Toy bricks and snap-in accessories go on top of a classroom robot by way of this cover, which closes a round coupling. Datum: the coupling's lower face, z up.

- The coupling's back edge is at z = 14, 68.8 mm across. Inside are four dishes, 7.6 mm wide and floored at z = 12, on a 34 mm circle at 45 degrees to the brick grid. They take 2.2 x 9.5 mm screws with 4.2 mm heads, from above.
- In the middle a 22 mm hole is free down to z = 6.7.
- Bricks: studs 4.8 mm across, 1.8 mm high, 8 mm pitch. Load 100 g.
- Accessory plug, measured from its seat: 10.7 mm long, two keys with splines at 32 to the circle (17.3 mm over, 15.7 mm under), and two sprung barbs, 16.6 mm across, that catch an edge 8.5 mm down. Pupils pull it out with about 16 N.
- Build 5,000 a year.

The plug sets the height. With the top at z = 18 its end comes to z = 7.3, which is 0.6 mm clear of the coupling's inside.

The cover is an ABS moulding, 70 mm across, with a 2 mm top and a short skirt down to the coupling's edge. Four cups stand in the dishes, centre the cover and carry the screws on 2.1 mm floors. The wells lie almost exactly where four studs of the 8 mm grid would be, so the screws cost few building places.

Round the socket remain 36 studs. Each is cored from below to 1.6 mm under its top, against sink marks that would spoil the grip on a brick.

The socket has a lead-in, then splines that let an accessory sit at any of 32 angles, and at the bottom a plain throat of 15.8 mm. The barbs snap under its lower edge and ride out over it when pulled. The mould's cavity forms studs, socket and wells together, so their positions agree.

CAD program (build123d, mm):

```python
"""Adapter top. z runs from its coupling's face."""

import math
from build123d import *

DRAFT = 0.6  # degrees; studs, throat and the screws' clearance holes have none
FACE_R = 35  # the cover's rim
ST22 = (2.2, 4.2, 1.8, 1.7, 2.4)
ARMS = 4
COUPLING_H, COUPLING_WALL = 14, 2
INSIDE = COUPLING_H - COUPLING_WALL  # height of the dishes' floors
SCREW_R = 17
CUP_R = 3.6
CUP_FLOOR = 2.1
SOCKET_R, SPLINE_R, SPLINES, SOCKET_H = 8, 8.8, 32, 8.5
THROAT_R, THROAT_H = 7.9, 1
ADAPTER_H = 18
STUD_PITCH, STUD_D, STUD_H = 8, 4.8, 1.8
BOTTOM = (Align.CENTER, Align.CENTER, Align.MIN)


def tan(degrees):
    return math.tan(math.radians(degrees))


def polar(r, degrees):
    return r * math.cos(math.radians(degrees)), r * math.sin(math.radians(degrees))


def outline(points):
    """A flat shape through these corners, whichever way round they run."""
    area = sum(a[0] * b[1] - a[1] * b[0] for a, b in zip(points, [*points[1:], points[0]]))
    with BuildSketch() as shape:
        Polygon(*(points if area > 0 else points[::-1]), align=None)
    return shape.sketch


def turned(points):
    """A body of revolution about z through the corners (r, z)."""
    with BuildPart() as body:
        with BuildSketch(Plane.XZ):
            add(outline(points))
        revolve(axis=Axis.Z)
    return body.part


def post(r, z0, z1, lean=DRAFT):
    """A round pin or hole with draft: radius r at z0, wider at z1."""
    return turned([(0, z0), (r, z0), (r + abs(z1 - z0) * tan(lean), z1), (0, z1)])


def drafted(sketch, z0, z1, lean=DRAFT):
    """The sketch at z0, drawn out to z1; its sides lean in on the way."""
    with BuildPart() as body:
        with BuildSketch(Plane.XY.offset(z0)):
            add(sketch)
        extrude(amount=z1 - z0)
        draft(body.faces() - body.faces().filter_by(Plane.XY), Plane((0, 0, z0), z_dir=(0, 0, z1 - z0)), lean)
    return body.part


def screw_cups(part_top):
    """Four cups that stand in the coupling's dishes, and their counterbores; z runs from the face toward the back."""
    with BuildPart() as cups:
        with PolarLocations(SCREW_R, ARMS, 45):
            add(post(CUP_R - 0.05, INSIDE, part_top - 1))
    with BuildPart() as bores:
        with PolarLocations(SCREW_R, ARMS, 45):
            add(post(ST22[1] / 2 + 0.25, INSIDE + CUP_FLOOR, part_top + 1))
            add(post(ST22[4] / 2, INSIDE - 1, part_top, 0))
    return cups.part, bores.part


def splines(play, end, top):
    serration = outline([polar((SOCKET_R if k % 2 else SPLINE_R) - play, 180 * k / SPLINES) for k in range(2 * SPLINES)])
    return drafted(serration, end, top, -DRAFT)


def accessory_socket():
    """Down from z = 0: a lead-in, splines, and a plain throat whose lower edge the barbs catch."""
    with BuildPart() as hole:
        add(splines(0, THROAT_H - SOCKET_H, 1))
        add(turned([(0, -SOCKET_H - 1), (THROAT_R, -SOCKET_H - 1), (THROAT_R, -1.4), (THROAT_R + 2.4, 1), (0, 1)]), rotation=(0, 0, 2))
    return hole.part


cups, bores = screw_cups(ADAPTER_H)
grid = [(i - 3.5, j - 3.5) for i in range(8) for j in range(8)]
studs = [(i * STUD_PITCH, j * STUD_PITCH, ADAPTER_H) for i, j in grid if 2.5 < math.hypot(i, j) < 4]
with BuildPart() as part:
    with BuildSketch(Plane.XZ) as section:
        add(outline([(0, ADAPTER_H), (FACE_R, ADAPTER_H), (FACE_R + 0.1, COUPLING_H), (FACE_R - 2.2, COUPLING_H), (FACE_R - 2.3, ADAPTER_H - 2), (0, ADAPTER_H - 2)]))
        fillet(section.vertices().group_by(Axis.Y)[-1].sort_by(Axis.X)[-1], 1.6)
    revolve(axis=Axis.Z)
    add(cups)
    add(post(SPLINE_R + 1.6, ADAPTER_H - SOCKET_H, ADAPTER_H - 1))
    with Locations(*studs):
        Cylinder(STUD_D / 2, STUD_H, align=BOTTOM)
    chamfer(part.edges().group_by(Axis.Z)[-1], 0.25)
    with Locations(*studs):
        add(post(1.2, STUD_H - 1.6, -3), mode=Mode.SUBTRACT)  # cored from behind
    with Locations((0, 0, ADAPTER_H)):
        add(accessory_socket(), mode=Mode.SUBTRACT)
    add(bores, mode=Mode.SUBTRACT)

result = part.part
```
